- Clamps the inner ring of a rotary table's bearing against a shoulder on the hollow spindle.
- Datum: the bearing's lower face; distances go down from it.
- The spindle carries an M48 × 0.75 thread and ends at 3.4 mm.
- The inner ring's face runs from 50 to 57 mm in diameter. The nut turns with it.
- Fixed parts around: a 61 mm bore in the base, and a cover at 3.8 mm.
- It can be reached only from below, before the cover goes on.
- Payload presses on the shoulder; the nut must keep the ring seated under 5 N·m of tilt, with frequent reversals.
- One per stage, 300 a year.

Only 3.8 mm of height is free, so this is a thin ring: 3.4 mm thick, level with the spindle's end and 0.4 mm clear of the cover.

It is turned from C45. The clamping face and the thread are cut in one chucking, because a face out of square would tilt the bearing's ring. The outside is 55 mm, which covers most of the inner ring's face and leaves 3 mm to the fixed bore.

That gap is too narrow for a hook spanner. Four holes, 1.5 mm in diameter and 2 mm deep, take a face spanner from below. They lie on a 51.6 mm circle, about midway through the wall.

To keep the ring seated all round under tilt, the nut must clamp it with about 4 × 5000 / 52.5 = 381 N, where 52.5 mm is the mean diameter of the contact face. That is little for a thread of this diameter. Tightened to 6 N·m, the nut gives about 730 N at a friction of 0.15. Loosening is the greater risk, so the thread is set in locking compound.

The model, in FreeCAD:

```python
"""Ring nut. M48 x 0.75; it clamps the main bearing's inner ring.

Z runs up from the nut's lower face, level with the spindle's end; the bearing's lower face, the brief's datum, is at z = 3.4.
"""

import math
import FreeCAD as App
import Part
from FreeCAD import Vector

EDGE = 0.3  # twice the size of this part's broken edges


def polar(radius, angle, z=0):
    return Vector(radius * math.cos(math.radians(angle)), radius * math.sin(math.radians(angle)), z)


def circle_of(count, radius, start, z):
    return [polar(radius, start + k * 360 / count, z) for k in range(count)]


MAIN_Z = 6
SPINDLE_Z = 2.6
NUT_THREAD = 48
NUT_OD = 55
NUT_T = MAIN_Z - SPINDLE_Z
NUT_PIN_D, NUT_PIN_DEPTH = 1.5, 2
NUT_PINS = circle_of(4, 25.8, 0, 0)  # for a face spanner


def turned(profile):
    """The half section of a turned piece, from (diameter, z) corners."""
    points = [Vector(d / 2, 0, z) for d, z in profile]
    return Part.Face(Part.makePolygon(points + points[:1]))


def ring_section(inner, outer, length, edge):
    return turned([(inner + 2 * edge, 0), (outer - 2 * edge, 0), (outer, edge), (outer, length - edge), (outer - 2 * edge, length),
                   (inner + 2 * edge, length), (inner, length - edge), (inner, edge)])


nut = ring_section(NUT_THREAD, NUT_OD, NUT_T, EDGE / 2).revolve(Vector(0, 0, 0), Vector(0, 0, 1), 360)
nut = nut.cut([Part.makeCylinder(NUT_PIN_D / 2, NUT_PIN_DEPTH, point) for point in NUT_PINS])

result = nut
Part.show(result)
```
